Two of these lock the rods of a small laboratory stand, one at each end of a round clamp bar; at 3,000 stands that makes 6,000 a year.

The bar is 15 mm across, with an M5 thread down its axis from the end face, which is the datum. The rod to be pressed lies 8.6 mm inside that face. Users tighten by finger and thumb, at up to 0.4 N·m, and loosen by half a turn, sometimes with wet or gloved hands. The knob must never bottom on the bar before the rod is tight.

The stand reaches over a hotplate, so warm vapour, solvents and hot splashes are normal.

Heat and solvents rule out most cheap thermoplastics, so the body is black phenolic, compression moulded round the hexagon head of a standard M5 x 20 screw. The hexagon carries the torque into the moulding. At 0.4 N·m the screw presses the rod with about 0.4 / (0.2 x 0.005) = 400 N.

The star is 22 mm across and 8 mm thick, with six rounded lobes for wet fingers. Its front is dished by 1.5 mm, which still leaves 2 mm of phenolic over the screw's head.

A 12 mm hub runs 9 mm down the screw and leaves 10 mm of thread free. The rod lies 8.6 mm in, so the hub stops 1.4 mm short of the bar when tight. The hub also holds the lobes away from the clamp, where fingers need room. The mould parts under the lobes; hub and star both taper away from that line.

The part in FreeCAD (millimetres):

```python
"""Star knob. Moulded over the clamp screw, whose head bears on z = 0."""

import math

import FreeCAD as App
import Part
from FreeCAD import Vector

THREAD_D = 5
STAR_D, STAR_T, STAR_LOBES, STAR_HUB_D, STAR_HUB_H, STAR_DISH = 22, 8, 6, 12, 9, 1.5
CLAMP_SCREW_L, CLAMP_SCREW_OUT = 20, 10
STAR_Z = CLAMP_SCREW_OUT - CLAMP_SCREW_L + STAR_HUB_H


def polar(r, angle, z=0):
    return Vector(r * math.cos(angle), r * math.sin(angle), z)


def make_clamp_screw():
    corner_r = 4 / math.cos(math.pi / 6)
    corners = [polar(corner_r, i * math.pi / 3) for i in range(7)]
    head = Part.Face(Part.makePolygon(corners)).extrude(Vector(0, 0, 3.5))
    shank = Part.makeCylinder(
        THREAD_D / 2, CLAMP_SCREW_L, Vector(0, 0, -CLAMP_SCREW_L)
    )
    return head.fuse(shank).removeSplitter()


def make_star(z, inset):
    """Outline of the star at height z, moved inwards by inset."""
    tip_r = STAR_D / 2 - inset
    gap_r = 5 + inset
    round_r = 2 - inset
    gap_pos = STAR_D / 2 + 2.5
    round_pos = STAR_D / 2 - 2
    half = math.pi / STAR_LOBES
    # angle at the knob's axis between a gap and the rounded corners beside it
    turn = math.acos(
        (gap_pos**2 + round_pos**2 - (5 + 2) ** 2) / (2 * gap_pos * round_pos)
    )

    def round_middle(center, a, b):
        return center + ((a - center) + (b - center)).normalize() * round_r

    edges = []
    for i in range(STAR_LOBES):
        angle = (2 * i + 1) * half
        gap = polar(gap_pos, angle, z)
        c1 = polar(round_pos, angle - turn, z)
        c2 = polar(round_pos, angle + turn, z)

        p0 = polar(tip_r, angle - 2 * half + turn, z)
        p1 = polar(tip_r, angle - turn, z)
        p2 = gap + (c1 - gap) * (gap_r / (5 + 2))
        p3 = gap + (c2 - gap) * (gap_r / (5 + 2))
        p4 = polar(tip_r, angle + turn, z)

        edges += [
            Part.Arc(p0, polar(tip_r, angle - half, z), p1).toShape(),
            Part.Arc(p1, round_middle(c1, p1, p2), p2).toShape(),
            Part.Arc(p2, polar(gap_pos - gap_r, angle, z), p3).toShape(),
            Part.Arc(p3, round_middle(c2, p3, p4), p4).toShape(),
        ]
    return Part.Wire(edges)


star_top = STAR_Z + STAR_T
knob = Part.makeLoft(
    [
        make_star(STAR_Z, 0),
        make_star(star_top, STAR_T * math.tan(math.radians(2))),
    ],
    True,
    True,
)
top_edges = [
    e for e in knob.Edges if all(abs(v.Z - star_top) < 1e-4 for v in e.Vertexes)
]
knob = knob.makeFillet(1.2, top_edges)

dish = Part.makeSphere(
    17, Vector(0, 0, STAR_Z + STAR_T - STAR_DISH + 17), Vector(0, 1, 0)
)
hub = Part.makeCone(
    STAR_HUB_D / 2,
    STAR_HUB_D / 2 + 0.4,
    STAR_HUB_H,
    Vector(0, 0, STAR_Z - STAR_HUB_H),
)

result = knob.cut(dish).fuse(hub).removeSplitter().cut(make_clamp_screw())
Part.show(result)
```
